- Sits in the rear end of a hardness tester's guide tube. It guides the loading rod, seats two springs and stops the rod both ways.
- Datum: the tube's rear end face. The tube is 9.9 mm outside, tapped M8 x 0.5 for 7 mm.
- Rod: 4.95 mm, stainless steel, sliding 26.5 mm without oil.
- Catch on the rod's front end: hub 6 mm across, 7 mm long; its rear face must stop 0.1 mm ahead of the datum.
- Impact spring: 7.35 mm outside, 0.45 mm wire, seated 6.1 mm ahead.
- Return spring: 9.9 mm outside, 8.3 mm inside, seated 3 mm behind; 8 to 14.5 N.
- The rod's end cap must stop 20.1 mm behind.
- A sleeve with a 10.3 mm bore passes over everything.
- Hand force on either stop: 100 N.
- Yearly need: 3,000.

Stainless sliding dry on stainless tends to seize, so the bush is brass, turned from C360 bar. An M8 x 0.5 stud screws into the tube up to a 3 mm flange, which seats the return spring and has flats 9 mm across for a spanner.

The catch's hub nests in a recess 6.3 mm wide and 6 mm deep, and stops on its floor. Nesting it takes no length from the springs. Behind the recess 20.2 mm of 5 mm bore guides the rod, about four diameters. The 7.8 mm barrel outside keeps the return spring straight, and its end is the stop for the cap.

The thinnest section is where the thread's relief passes over the recess: 7.35 outside, 6.3 inside, 11 mm². A 100 N pull puts 9 MPa there.

CAD program (CadQuery, mm):

```python
"""Guide bush. Z = 0 is the stud's front end, 6.1 mm ahead of the tube's rear end face; Z runs rearward."""

import cadquery as cq

BUSH_THREAD = (8, 0.5)
RELIEF_W, RELIEF_DEPTH = 1.1, 0.65  # the depth counts in pitches
EDGE = 0.3
COCKED = 26
OVERTRAVEL = 0.5
STROKE = COCKED + OVERTRAVEL
NOSE_L = 56.7
BALL_OUT = 1.8
TUBE_D = 9.9
BODY_L = 20.3
FLANGE_L = 0.6
NECK_L = 4.4
CATCH_L = 25
HOOK_L = 1.2
BUSH_BORE, BUSH_STUD, BUSH_FLANGE, BUSH_FLATS, GUIDE_D = 5, 6.1, 3, 9, 7.8
RECESS_D, RECESS_L = 6.3, 6  # the catch's hub nests in the bush and stops on this floor
SLEEVE_L = 62
SLEEVE_Z = 132.5
CAP_HEAD = 4
CAP_STUD = 6
CAP_GUIDE = 8.2
BODY_Z = BALL_OUT + NOSE_L
PLUG_Z = BODY_Z + BODY_L
CATCH_Z = PLUG_Z + FLANGE_L + NECK_L + COCKED - HOOK_L
ROD_Z = CATCH_Z + CATCH_L
BUSH_Z = ROD_Z - RECESS_L
CAP_L = CAP_GUIDE + CAP_STUD + CAP_HEAD
CAP_Z = SLEEVE_Z + SLEEVE_L + CAP_HEAD - CAP_L
BUSH_L = CAP_Z - STROKE - BUSH_Z


def barrel(d, z0, z1):
    return cq.Workplane("XY", origin=(0, 0, z0)).circle(d / 2).extrude(z1 - z0)


def relief_d(thread):
    return thread[0] - 2 * RELIEF_DEPTH * thread[1]


def stud(thread, shoulder, lead=EDGE):
    """An outside thread with a relief at its shoulder and a chamfer at its tip."""
    tip = barrel(thread[0], 0, shoulder - RELIEF_W).faces("<Z").edges().chamfer(lead)
    return tip.union(barrel(relief_d(thread), 0, shoulder))


def spanner_flats(across, z, length):
    return cq.Workplane("XY", origin=(0, 0, z)).box(2 * across, across, length)


flange = (
    barrel(TUBE_D, BUSH_STUD, BUSH_STUD + BUSH_FLANGE)
    .faces("<Z").edges().chamfer(EDGE)
    .intersect(spanner_flats(BUSH_FLATS, BUSH_STUD + BUSH_FLANGE / 2, BUSH_FLANGE))
)
guide = barrel(GUIDE_D, BUSH_STUD, BUSH_L).faces(">Z").edges().chamfer(EDGE)

bush = (
    flange
    .union(guide)
    .union(stud(BUSH_THREAD, BUSH_STUD))
    .cut(barrel(BUSH_BORE, 0, BUSH_L))
    .cut(barrel(RECESS_D, 0, RECESS_L))
    .faces("<Z").edges(cq.selectors.RadiusNthSelector(0)).chamfer(EDGE / 2)
)

result = bush
```
